Background: a robot cleans solar modules with cloth discs that also drive it. This part joins one disc to its gearmotor. Heights are from the top of the disc's hub, along the common axis.

- The disc hub has an M10 × 1.5 threaded insert, 19 mm deep, in a neck 27 mm across.
- The motor shaft is 6 mm, with a flat 5.4 mm over. It ends at 31.1 mm, and a thrust washer on it faces down at 45 mm.
- A bought jaw coupling surrounds the joint: clamp hubs bored 8 H7 at 20 to 27.5 mm and 37.5 to 45 mm, each with an M2.5 screw, and a TPU spider between them. The spider must carry no load.
- All discs must stand at the same height, and come off with one screw.
- Loads: 0.81 N m peak torque in both directions; 1.1 N m of bending at the shaft's end, turning with every revolution.
- Outdoors, with dew.
- Quantity: 40 a year.

To spare the spider, I make this one solid piece from disc to motor, running through both hubs. It is turned from 303 stainless, which cuts easily and stands dew uncoated.

The shank is 7.99 mm, to slide into the 8 H7 bores. Its end is reamed 6 mm for 15 mm, so it takes 13.9 mm of shaft and stops on the washer, which fixes the disc's height. A 0.8 mm slit, also 15 mm deep, makes two jaws that the upper hub closes on the shaft at any angle. The wall there is 1 mm. Unslit, an 8/6 mm tube under 1.1 N m sees 32 MPa; the slit's corners see more, and I want them tested in fatigue.

Below, an M10 stud 18 mm long stays clear of the insert's bottom, with a 3 mm relief so that the collar seats. The collar is 17 mm across and 2.5 mm thick, with flats 15 mm apart for a spanner. A 1 mm fillet eases the step to the shank.

The part in CadQuery (millimetres):

```python
"""Spindle. One piece from the disc to the motor; the origin lies under the collar. Its end takes 14 mm of the motor's shaft and stops on the
thrust washer, so all four discs stand at one height. The upper hub shuts its jaws on the shaft like a collet's, and holds the disc on."""

import math
import cadquery as cq

CLOTH_T = 6
HOOK_T = 0.5  # hook fabric
CUSHION_T = 4
BACK_H = 23
STUD_D = 10
STUD_L = 18
STUD_CHAMFER, RELIEF_D, RELIEF_L = 1, 7.7, 3
COLLAR_D, COLLAR_AF, COLLAR_T, COLLAR_CHAMFER = 17, 15, 2.5, 0.8
SHANK_D, SHANK_L, SHANK_FILLET = 8, 17.5, 1
SHANK_FIT, TIP_CHAMFER = 0.01, 0.3  # the shank lies within 8 h7, and runs on through the coupling's two 8 H7 bores
BORE_L, BORE_DRILL_D, BORE_DRILL_L, DRILL_POINT = 15, 5.8, 16, 118  # its end is reamed 6 H7 for the gearmotor's shaft
COLLET_SLIT_W, COLLET_SLIT_L = 0.8, 15  # and slit into two jaws
HUB_L = 7.5
SPIDER_T = 10
SHAFT_D = 6
BACK_Z = CLOTH_T + HOOK_T + CUSHION_T  # along a disc's axis, from the cloth's face
NECK_Z = BACK_Z + BACK_H
LOWER_HUB_Z = NECK_Z + COLLAR_T + SHANK_L
UPPER_HUB_Z = LOWER_HUB_Z + 2 * HUB_L + SPIDER_T
SEAT_D, SPINDLE_TIP = SHANK_D - SHANK_FIT, UPPER_HUB_Z - NECK_Z
BORE_POINT = BORE_DRILL_L + BORE_DRILL_D / 2 / math.tan(math.radians(DRILL_POINT / 2))

shank_r, bore_r, drill_r, tip = SEAT_D / 2, SHAFT_D / 2, BORE_DRILL_D / 2, SPINDLE_TIP
spindle = (
    cq.Workplane("XZ")
    .moveTo(0, -STUD_L)
    .lineTo(STUD_D / 2 - STUD_CHAMFER, -STUD_L)
    .lineTo(STUD_D / 2, -STUD_L + STUD_CHAMFER)
    .lineTo(STUD_D / 2, -RELIEF_L)
    .lineTo(RELIEF_D / 2, -RELIEF_L)
    .lineTo(RELIEF_D / 2, 0)
    .lineTo(COLLAR_D / 2, 0)
    .lineTo(COLLAR_D / 2, COLLAR_T - COLLAR_CHAMFER)
    .lineTo(COLLAR_D / 2 - COLLAR_CHAMFER, COLLAR_T)
    .lineTo(shank_r + SHANK_FILLET, COLLAR_T)
    .tangentArcPoint((-SHANK_FILLET, SHANK_FILLET))
    .lineTo(shank_r, tip - TIP_CHAMFER)
    .lineTo(shank_r - TIP_CHAMFER, tip)
    .lineTo(bore_r + TIP_CHAMFER, tip)
    .lineTo(bore_r, tip - TIP_CHAMFER)
    .lineTo(bore_r, tip - BORE_L)
    .lineTo(drill_r, tip - BORE_L)
    .lineTo(drill_r, tip - BORE_DRILL_L)
    .lineTo(0, tip - BORE_POINT)
    .close()
    .revolve(360, (0, 0, 0), (0, 1, 0))
)

slit = cq.Workplane("XY", origin=(0, 0, tip - COLLET_SLIT_L)).box(
    2 * SHANK_D, COLLET_SLIT_W, COLLET_SLIT_L, centered=(True, True, False)
)
# spanner flats
flats = (
    cq.Workplane("XY")
    .rect(2 * COLLAR_D, 2 * COLLAR_D)
    .rect(COLLAR_AF, 1.5 * COLLAR_D)
    .extrude(COLLAR_T)
)

result = spindle.cut(slit).cut(flats)
```
